Lower front skin of a cleaning drone that flies in its own spray (IP55). Datum: centre plane x = 0, nose toward −y, z from the ground.

- Frame: side plates with outer faces at x = ±53 and M3 nuts at y −104, z 277 and 330.
- Two arm roots, pushed in from outside once the skin is on. Axes through (±89.4, −188.2, 301), 23° forward of sideways, 5° down. Each is 39 across for the first 2 mm inboard of that point, 34 up to 28 mm, then 28. A 3 mm foam ring lies on that step and needs a wall to press on.
- Each arm folds back: a 15 mm thick tongue swings out of the root's rear side, up to 23 mm inboard. A 5 mm wide thumb catch stands under the root, 6 mm inboard.
- Skins: one above z 339, others behind y −92, where the body is 121 wide. The upper one has screw wells, 10 mm across, at y −104, z 347, and a vent in each front corner, whose frame stands behind the skin from z 341 up.
- A camera bracket with four 2.9 mm screws: (±27, −190, 308) from the front, (±20, −135, 262) from below.
- 100 a year.

The arms decide this shell. They come in after it, so each gets a closed sleeve grown out of the skin, with a bore 0.8 mm wider than the root's 34 mm, and ends just short of its 39 mm ring. A 2 mm wall in the sleeve squeezes the foam ring to 2.2 mm. Outside that wall the sleeve may get wet, so it has a window for the folding tongue, one for the thumb catch and a 3 mm drain.

Sleeves that point outward and forward from a hollow body would need several slides in a mould. I sinter the shell in PA12 with a 1.5 mm wall and paint it.

Four wells, 10 mm across, reach in to the side plates, so the M3 screws clamp on a 2 mm floor and don't bend the skin. Blind bosses take the bracket's screws without opening the hull. Along the top and rear edges a 1 mm lip reaches behind the neighbouring skins, 2 mm at the top and 3 mm at the rear, and sheds what gets through the seam. A jet can drive water over either, so the lip is bedded in sealant. At each front corner 23 mm of the top lip are cut away for the vent's frame; there a bead of sealant, laid on the edge before the upper skin goes on, has to close the seam alone.

The top lip is the lower one because at 3 mm it would end at z 342, just where the upper skin's wells begin. Each of the two sintered parts can be 0.3 mm out, so they could foul by 0.6 mm. At 2 mm the lip leaves a gap of 1 mm.

CAD program (CadQuery, mm):

```python
"""Yoke shell."""

import math
import cadquery as cq

FRONT_ROTOR = (447, -340, 267)  # where tube axis and rotor axis cross
FRONT_SWEEP = -23
FRONT_REACH = 390  # from the root knuckle's shoulder to the rotor axis
DROOP, SKEW, FOLD = 5, 10, 110
WALL = 1.5
LAP = 3
TOP_LAP = 2  # the top lip stays 1 mm under the upper skin's screw wells
LAP_GAP = 0.3
LAP_T = 1
HULL = [  # y, half width at the belt, half width at the top, bottom, belt, top, radius of the top edge
    (-196, 59, 57, 298, 400, 455, 4), (-170, 59, 57, 273, 400, 455, 4), (-140, 59, 57, 266, 400, 455, 4),
    (-95, 60.5, 58, 256, 395, 455, 4), (-50, 62.5, 59, 243, 388, 454, 5), (-15, 66, 58, 243, 378, 446, 9),
    (60, 73, 60, 243, 368, 433, 13), (140, 77, 60, 243, 358, 418, 14), (196, 73, 54, 243, 352, 410, 14)]
BILGE_R, BELT_R = 12, 60
NOSE_Y, NOSE_CORNER, NOSE_SIDE = -190, (44, -186), (59, -171)
TAIL_Y = HULL[-1][0]
NOSE_SEAM_Y = -92
YOKE_SEAM_Z = 339
FRONT_FAIRING = [(-2.3, 19, 19, 2), (-14, 19.2, 19.6, 2), (-26, 19.8, 21.6, 2.1), (-38, 20.6, 25.5, 2.3), (-50, 22, 28, 2.4), (-62, 23, 27, 2.4), (-72, 21, 23, 2.2)]  # station, half width, half height, squareness
VENT_W, VENT_Z = 17, (342, 421)
YOKE_SCREWS = [(-104, 330), (-104, 277)]
PLATE_X, PLATE_T = 51, 2
NECK_D = 28
NECK_END = -28
ROOT_D = 34
PIN_AT = (8, -12)
TONGUE_R = 7
SLOT_END = PIN_AT[1] - (TONGUE_R - (ROOT_D / 2 - PIN_AT[0]) * math.cos(math.radians(FOLD))) / math.sin(math.radians(FOLD))
CATCH_W = 5
CATCH_HUMP = -6.3
ROOT_WALL = (NECK_END - 4.2, NECK_END - 2.2)
BAR_SCREWS = [(27, 308), (-27, 308)]
CHIN_SCREWS = [(20, -135), (-20, -135)]
CHIN_Z = 262
CLEAR = {2.5: 2.9, 3: 3.4, 4: 4.5, 5: 5.5}
PILOT = {2.2: 1.7, 2.9: 2.3}  # for thread-forming screws
X, Y, Z = cq.Vector(1, 0, 0), cq.Vector(0, 1, 0), cq.Vector(0, 0, 1)


def sin(degrees):
    return math.sin(math.radians(degrees))


def cos(degrees):
    return math.cos(math.radians(degrees))


def arm_frames(side):
    """Hinge (z outward, x to the side it folds to), catch (as hinge, y downward) and root (as hinge, not skewed)."""
    x, y, z = FRONT_ROTOR
    out = cq.Vector(side * cos(FRONT_SWEEP) * cos(DROOP), sin(FRONT_SWEEP) * cos(DROOP), -sin(DROOP))
    at = cq.Vector(side * x, y, z) - out * FRONT_REACH
    inward = Z.cross(out).normalized() * side
    up = out.cross(Z.cross(out)).normalized()
    hinge = cq.Plane(at, inward * cos(SKEW) - up * sin(SKEW), out)
    catch = cq.Plane(at, hinge.xDir * (-1 if hinge.yDir.z > 0 else 1), out)
    return hinge, catch, cq.Plane(at, inward, out)


HINGE, CATCHES, ROOT = zip(*(arm_frames(side) for side in (1, -1)))
CORNER_VENT = [
    cq.Plane(
        cq.Vector(s * (NOSE_CORNER[0] + NOSE_SIDE[0]) / 2, (NOSE_CORNER[1] + NOSE_SIDE[1]) / 2, sum(VENT_Z) / 2),
        cq.Vector(1, s, 0),
        cq.Vector(s, -1, 0),
    )
    for s in (1, -1)
]


def both(points):
    """A whole outline from its right half."""
    return [*points, *[(-a, b) for a, b in reversed(points) if a]]


def block(xs, ys, zs, frame):
    return (
        cq.Workplane(frame)
        .workplane(offset=zs[0])
        .moveTo(sum(xs) / 2, sum(ys) / 2)
        .rect(xs[1] - xs[0], ys[1] - ys[0])
        .extrude(zs[1] - zs[0])
    )


def rod(at, along, d, start, end):
    return cq.Solid.makeCylinder(d / 2, end - start, at + along * start, along)


def hull_row(y):
    """The hull's sizes at y, on curves through HULL that never overshoot."""
    k = min(max(sum(r[0] <= y for r in HULL) - 1, 0), len(HULL) - 2)
    rates = [[(v - u) / (b[0] - a[0]) for u, v in zip(a, b)] for a, b in zip(HULL, HULL[1:])]
    slopes = [rates[0], *([2 * p * q / (p + q) if p * q > 0 else 0 for p, q in zip(a, b)] for a, b in zip(rates, rates[1:])), rates[-1]]
    h = HULL[k + 1][0] - HULL[k][0]
    t = (y - HULL[k][0]) / h
    return [(1 + 2 * t) * (1 - t) ** 2 * a + t * (1 - t) ** 2 * h * p + t * t * (3 - 2 * t) * b + t * t * (t - 1) * h * q for a, b, p, q in zip(HULL[k], HULL[k + 1], slopes[k], slopes[k + 1])]


def hull_x(y, z):
    _, wide, narrow, _, belt, top, _ = hull_row(y)
    return wide - (wide - narrow) * max(z - belt, 0) / (top - belt)


def hull_section(y, wall):
    _, wide, narrow, low, belt, top, edge = hull_row(y)
    chin = math.hypot(1, (hull_row(y + 1)[3] - hull_row(y - 1)[3]) / 2)
    points = both([(wide - wall, low + wall * chin), (wide - wall, belt), (narrow - wall, top - wall)])
    section = cq.Face.makeFromWires(cq.Wire.makePolygon([cq.Vector(a, y, b) for a, b in points], close=True))
    for level, radius in ((belt, BELT_R), (low + wall * chin, BILGE_R), (top - wall, edge)):
        section = section.fillet2D(radius - wall, [v for v in section.Vertices() if abs(v.Z - level) < 1e-6])
    return section.outerWire()


def fuselage(wall=0):
    """The body's outside, or with a wall the room in it."""
    stations = [HULL[0][0] + k * (TAIL_Y - wall - HULL[0][0]) / 17 for k in range(18)]
    (x, y), slant = NOSE_CORNER, wall * (math.sqrt(2) - 1)
    plan = (
        cq.Workplane("XY", origin=(0, 0, 200))
        .moveTo(slant - x, y + wall)
        .threePointArc((0, NOSE_Y + wall), (x - slant, y + wall))
        .lineTo(x - slant + 60, y + wall + 60)
        .lineTo(x - slant + 60, 220)
        .lineTo(slant - x - 60, 220)
        .lineTo(slant - x - 60, y + wall + 60)
        .close()
        .extrude(300)
        .edges("|Z")
        .edges("<Y")
        .fillet(4 - wall)
    )
    return cq.Workplane(obj=cq.Solid.makeLoft([hull_section(s, wall) for s in stations])).intersect(plan)


def fairing(k, wall=0):
    """The hull's sleeve round an arm's root."""
    rows = FRONT_FAIRING
    rays = [(cos(a), sin(a)) for a in range(0, 360, 15)]
    sections = []
    for n, (u, wide, high, square) in enumerate(rows):
        level = u - 3 * wall * (n == 0) - wall * (n == len(rows) - 1)
        points = []
        for c, s in rays:
            r = (abs(c) ** square + abs(s) ** square) ** (-1 / square)
            points.append(ROOT[k].toWorldCoords((c * r * (wide - wall), s * r * (high - wall), level)))
        sections.append(cq.Wire.assembleEdges([cq.Edge.makeSpline(points, periodic=True)]))
    return cq.Workplane(obj=cq.Solid.makeLoft(sections))


def zone(points):
    """All that lies within an outline seen from the side."""
    return cq.Workplane("YZ").polyline(points).close().extrude(150, both=True)


def shell(points, arms=()):
    """The skin within an outline seen from the side, with the sleeves of some arms."""
    skin = fuselage()
    for k in arms:
        skin = skin.union(fairing(k))
    skin = skin.intersect(zone(points)).cut(fuselage(WALL))
    for k in arms:
        at, out = HINGE[k].origin, HINGE[k].zDir
        room = fairing(k, WALL).cut(block((-40, 40), (-40, 40), ROOT_WALL, HINGE[k]))
        skin = (
            skin.cut(room)
            .cut(rod(at, out, ROOT_D + 0.8, ROOT_WALL[1], 0))
            .cut(rod(at, out, NECK_D + 1.4, ROOT_WALL[0] - 1, 0))
            .cut(block((0, 30), (-8, 8), (SLOT_END - 5, 0), HINGE[k]))  # window for the folded tongue
            .cut(block((-CATCH_W / 2 - 0.6, CATCH_W / 2 + 0.6), (0, 30), (CATCH_HUMP - 8, 0), CATCHES[k]))  # for the catch's hump
            .cut(rod(at + out * (ROOT_WALL[1] + 2), CATCHES[k].yDir, 3, 0, 30))  # drain
        )
    return skin


def layer(outer, inner):
    """What lies between two depths under the body's outside."""
    return fuselage(outer).cut(fuselage(inner))


def lap(seam):
    """A lip behind a seam, which reaches under the shell to the left of the line (y, z) and sheds what water gets through."""
    def beside(off):
        ways = [cq.Vector(a[1] - b[1], b[0] - a[0], 0).normalized() for a, b in zip(seam, seam[1:])]
        return [(cq.Vector(*p, 0) + (u + v) * (off / (1 + u.dot(v)))).toTuple()[:2] for p, u, v in zip(seam, [ways[0], *ways], [*ways, ways[-1]])]

    root, lip = (
        layer(*depths).intersect(zone([*beside(a), *beside(b)[::-1]]))
        for depths, (a, b) in (((WALL - 0.5, WALL + LAP_GAP + LAP_T / 2), (-LAP, -0.5)), ((WALL + LAP_GAP, WALL + LAP_GAP + LAP_T), (0.5 - LAP, LAP)))
    )
    return root.union(lip)


yoke = shell([(-260, 200), (NOSE_SEAM_Y, 200), (NOSE_SEAM_Y, YOKE_SEAM_Z), (-260, YOKE_SEAM_Z)], arms=(0, 1))
yoke = yoke.union(lap([(-260, YOKE_SEAM_Z), (NOSE_SEAM_Y, YOKE_SEAM_Z), (NOSE_SEAM_Y, 200)]))
yoke = yoke.cut(block((-150, 150), (-260, NOSE_SEAM_Y + LAP + 1), (YOKE_SEAM_Z + TOP_LAP, YOKE_SEAM_Z + LAP + 1), cq.Plane.named("XY")))  # lowers the top lip
for frame in CORNER_VENT:
    yoke = yoke.cut(block((-VENT_W / 2 - 3, VENT_W / 2 + 3), (YOKE_SEAM_Z - sum(VENT_Z) / 2, 0), (-8, 3), frame))

# Wells that reach in to the side plates, each for an M3 screw.
for s in (1, -1):
    for y, z in YOKE_SCREWS:
        at, out = cq.Vector(s * (PLATE_X + PLATE_T), y, z), hull_x(y, z) - PLATE_X - PLATE_T
        yoke = (
            yoke.union(rod(at, X * s, 10, 0, out - 0.8))
            .cut(rod(at, X * s, 6.6, 2, out + 3))
            .cut(rod(at, X * s, CLEAR[3], -1, 3))
        )

for x, z in BAR_SCREWS:
    at = cq.Vector(x, NOSE_Y, z)
    yoke = yoke.union(rod(at, Y, 8, 0, 9)).cut(rod(at, Y, PILOT[2.9], -1, 8))
for x, y in CHIN_SCREWS:
    at = cq.Vector(x, y, CHIN_Z)
    yoke = yoke.union(rod(at, Z, 8, 0, 10)).cut(rod(at, Z, PILOT[2.9], -1, 8.5))

result = yoke
```
